The rear of a robot's cast foot has a window, 156 mm wide and 50 mm high, where five lines enter. This part closes it and carries their connectors. From the window's centre, the lines come down at -62, -26, 6, 36 and 64 mm. They need, in that order, sockets with M25, M20, M16 and M16 threads, all of 1.5 mm pitch, and a G3/8 air inlet; each thread is 10 mm long. The casting has six M6 threads, 32 mm above and below centre, at the middle and 85 mm to each side, and a 2 mm rubber gasket lies between. Behind the window, purge air stands up to 2 kPa above a solvent-laden booth. Plugs are pulled by hand. We fit 200 a year.

Flat sheet is enough here, cut by laser and then tapped. The laser leaves sharp edges, which can cut a hand that pulls a plug, so the outline is broken by 0.3 mm on both faces. I choose 304 stainless steel because a painted plate would lose its paint round the connectors each time one is changed, and solvent would follow.

The sockets screw straight into the plate, so nobody has to hold nuts inside the foot. That sets the thickness: 6 mm gives four turns at 1.5 mm pitch, and also keeps the plate flat between screws on a soft gasket. The air pressure itself is negligible.

The outline is 190 × 84 mm with 6 mm corners, which covers the window with 17 mm to spare on every side for gasket and screws. Six 6.6 mm holes take the M6 screws. Two of them are at the middle, where the long edges would otherwise lift between the corners. The connectors follow the lines' own spacing, so each line drops straight to its plug.

The model, in build123d:

```python
"""Connector plate, laid flat with its outer face up. From the window's centre, x points up the foot and y to the left, as seen from outside."""

import math
from collections import namedtuple
from build123d import *

UP = (0, 0, 1)
DOWN = (0, 0, -1)
AHEAD = (1, 0, 0)
RIGHT = (0, -1, 0)
BOTH = (1, -1)
PITCH = {3: 0.5, 4: 0.7, 5: 0.8, 6: 1, 8: 1.25, 10: 1.5, 12: 1.75, 16: 2}  # ISO 261
CLEAR = {3: 3.4, 4: 4.5, 5: 5.5, 6: 6.6, 8: 9, 10: 11, 16: 18}  # ISO 273, medium; only M16's hole is wider, 18 for 17.5
Holes = namedtuple("Holes", "at way d depth thread bore sink ream pitch", defaults=(0, (0, 0), 0, False, 0))


def mirrored(*points):
    return [(a, s * b) for a, b in points for s in (BOTH if b else (1,))]


def level(points, z):
    return [(x, y, z) for x, y in points]


def tapped(at, way, d, wall, pitch=0):
    return Holes(at, way, d, wall, wall, pitch=pitch)


PORT_PLATE = (190, 84)
PORT_T = 6
EDGE_BREAK = 0.3  # off the laser's sharp edges, which a hand meets at the plugs
PORT_SCREWS = mirrored((-32, 85), (32, 85), (-32, 0), (32, 0))
PORTS = {"power": (-62, 25, 1.5), "signal": (-26, 20, 1.5), "resolver": (6, 16, 1.5), "guard": (36, 16, 1.5), "purge": (64, 16.66, 1.337)}  # four keyed sockets, and G3/8
PORT_HOLES = {"screws": Holes(level(PORT_SCREWS, PORT_T), DOWN, CLEAR[6], PORT_T), **{name: tapped([(0, y, PORT_T)], DOWN, d, PORT_T, pitch) for name, (y, d, pitch) in PORTS.items()}}
CUT = Mode.SUBTRACT


def outline(points, plane=Plane.XY, r=0):
    turning = sum(a[0] * b[1] - b[0] * a[1] for a, b in zip(points, [*points[1:], points[0]]))
    with BuildSketch(plane) as sketch:
        Polygon(*(points if turning > 0 else points[::-1]), align=None)
        if r:
            fillet(sketch.vertices(), r)
    return sketch.sketch


def panel(size, r, plane=Plane.XY, at=(0, 0)):
    with BuildSketch(plane) as sketch:
        with Locations(at):
            RectangleRounded(size[0], size[1], r)
    return sketch.sketch


def broken(profile):
    """A turned profile whose corners (radius, height, chamfer) are broken."""
    out = []
    for before, corner, after in zip([profile[-1], *profile], profile, [*profile[1:], profile[0]]):
        ends = (before, after) if len(corner) > 2 else ()
        out += [tuple(c + (e - c) * corner[2] / math.dist(end[:2], corner[:2]) for c, e in zip(corner[:2], end)) for end in ends] or [corner]
    return out


def turn(profile, mode=Mode.ADD, at=(0, 0)):
    plane = Plane(origin=(*at, 0), x_dir=AHEAD, z_dir=RIGHT)
    revolve(outline(broken(profile), plane), Axis((*at, 0), UP), mode=mode)


def drill(*groups):
    for h in groups:
        r, core, out = h.d / 2, round(h.d - (h.pitch or PITCH.get(h.d, 0)) + 0.01, 1) / 2, -0.6
        wide, sunk, cone = max(h.bore[0], h.sink) / 2, h.bore[1], h.sink / 2
        bed = [(wide, sunk - 0.6 * (wide - cone)), (cone, sunk), (r, sunk + cone - r)][wide == cone:] if cone else [(wide, sunk), (r, sunk)]
        mouth = [(wide, out), *bed] if wide else [(r, out)]
        floor = [(r, h.thread), (core, h.thread), (core, h.depth)] if 0 < h.thread < h.depth else [(r, h.depth)]
        with BuildPart(mode=Mode.PRIVATE) as bit:
            turn([(0, out), *mouth, *floor, (0, h.depth)])
        with Locations(*[Plane(origin=p, z_dir=h.way) for p in h.at]):
            add(bit.part, mode=CUT)


with BuildPart() as plate:
    extrude(panel(PORT_PLATE[::-1], 6), PORT_T)
    edges = plate.edges().group_by(Axis.Z)
    chamfer([*edges[0], *edges[-1]], EDGE_BREAK)  # the outline, on both faces
    drill(*PORT_HOLES.values())

result = plate.part
```
